The neutral terminal of a 690 V box must stand insulated on the earthed steel back of the case.

Needs, with heights from the steel:
- Terminal: tinned brass block 38 x 16 x 22 high, with a 5.5 hole down its middle. A 10 mm bore runs lengthwise, 8.5 above its underside, and takes a conductor from each end.
- Two M8 clamp screws are tightened from above, with about 6 N·m each; the block must not turn.
- At least 8 mm through air and 10 over surfaces from the terminal to any earthed metal, fixings included.
- No finger should touch the block from the side.
- Room: 25 wide and 60 high; length is free.
- Warm from the conductors, up to about 90 °C; flame-retardant; recognisable as neutral.

Blue glass-filled polyamide, V0 grade, insulates, stands the warmth and marks the pole; moulding gives pedestal and shroud in one.

The block sits 13 above the steel in a pocket 0.2 wider than it on each side, which takes the clamping torque. A raised seat keeps its edges off the pocket's rounded corners. The walls rise to 42, 7 above the block. Windows 11.5 wide and 13 high at both ends let the conductors in; their sills are at 15, and slides in the mould form them. Slots open to the top would need no slides but miss the need for finger safety: the block's ends lie only 3 behind the outer faces, while a fingertip 12 thick goes over 4 deep into such a slot and touches the block above the conductor. So the end walls are closed above 28, and over a conductor that fills the bore, whose top is at 26.5, no more than 1.5 stays open. Into an empty window the fingertip still goes over 4 deep: an end without a conductor needs a plug that fills it, 11.5 x 13, which is asked of the box's designer.

Two ears with 4.5 holes, 56 apart, go over M4 studs. From the block over the sill to the end of the nearest stud is about 10.4 mm. A 4.8 tapping screw passes down through the block into a blind hole that stops 2.2 above the steel. The pedestal is hollow underneath to keep the walls even.

The part in FreeCAD (millimetres):

```python
"""Neutral holder."""

import math

import FreeCAD as App
import Part
from FreeCAD import Vector

M4_HOLE = 4.5
LEAD_SLOT = 11.5
WINDOW_H = 13
DRAFT = 0.6
WALL = 2.5
ROUND = 1.2
THIN_ROUND = 1
TERMINAL = (38, 16, 22)
PEDESTAL = 13
HOLDER_L = TERMINAL[0] + 6.6
HOLDER_H = 42
HOLDER_EAR = 28


def inset(height):
    """How far a drafted wall leans over a height."""
    return height * math.tan(math.radians(DRAFT))


def rounded(length, width, radius, z=0):
    """The outline of a rounded rectangle, centred on the Z axis."""
    x, y = length / 2 - radius, width / 2 - radius
    corners = [(x, y), (-x, y), (-x, -y), (x, -y)]
    arcs = [
        Part.makeCircle(radius, Vector(cx, cy, z), Vector(0, 0, 1), 90 * i, 90 * i + 90)
        for i, (cx, cy) in enumerate(corners)
    ]
    edges = []
    for i, arc in enumerate(arcs):
        start = arcs[i - 1].Vertexes[-1].Point
        edges += [Part.makeLine(start, arc.Vertexes[0].Point), arc]
    return Part.Wire(edges)


def block(length, width, radius, z, height):
    return Part.Face(rounded(length, width, radius, z)).extrude(Vector(0, 0, height))


def drafted(length, width, radius, z, height, lean):
    """A block whose walls lean inwards by lean at its top."""
    bottom = rounded(length, width, radius, z)
    top = rounded(length - 2 * lean, width - 2 * lean, radius - lean, z + height)
    return Part.makeLoft([bottom, top], True, True)


def edges_at(part, at):
    """The edges whose middles lie at one height."""
    return [e for e in part.Edges if abs(e.CenterOfMass.z - at) < 0.01]


def roots(part, at):
    """Those of them that are inside corners, where the ears meet the body."""
    return [e for e in edges_at(part, at) if abs(e.CenterOfMass.x) < HOLDER_L / 2]


length, width, _ = TERMINAL
floor = PEDESTAL - THIN_ROUND

holder = drafted(HOLDER_L, width + 5.4, 3, 0, HOLDER_H, inset(HOLDER_H))
ears = block(2 * HOLDER_EAR + 11, 11, 3, 0, WALL)
holder = holder.fuse(ears).removeSplitter()
holder = holder.makeFillet(ROUND, roots(holder, WALL))

holder = holder.cut(drafted(length + 2, width + 0.8, 1.5, 0, floor - 2, inset(floor - 2)))
post = Part.makeCone(4.6 - inset(floor - 2), 4.6, floor - 2)
holder = holder.fuse(post).removeSplitter()
holder = holder.makeFillet(ROUND, edges_at(holder, floor - 2))

# pocket, whose walls shroud the terminal
depth = HOLDER_H - floor
pocket = drafted(length + 1.6, width + 0.4, ROUND, floor, depth, -inset(depth))
holder = holder.cut(pocket).removeSplitter()
holder = holder.makeFillet(THIN_ROUND, edges_at(holder, floor))

# seat, which keeps the terminal's edges above the rounded corners
seat = block(length - 3, width - 4, 1, floor, THIN_ROUND)
holder = holder.fuse(seat).removeSplitter()

# windows for the conductors, closed above to keep fingers off the terminal
corner = Vector(-HOLDER_L / 2, -LEAD_SLOT / 2, PEDESTAL + 2)
holder = holder.cut(Part.makeBox(HOLDER_L, LEAD_SLOT, WINDOW_H, corner))

holder = holder.cut(Part.makeCone(1.9, 2.05, PEDESTAL - 2.2, Vector(0, 0, 2.2)))
for ear in (-HOLDER_EAR, HOLDER_EAR):
    holder = holder.cut(Part.makeCylinder(M4_HOLE / 2, WALL + 2, Vector(ear, 0, -1)))

result = holder.removeSplitter()
Part.show(result)
```
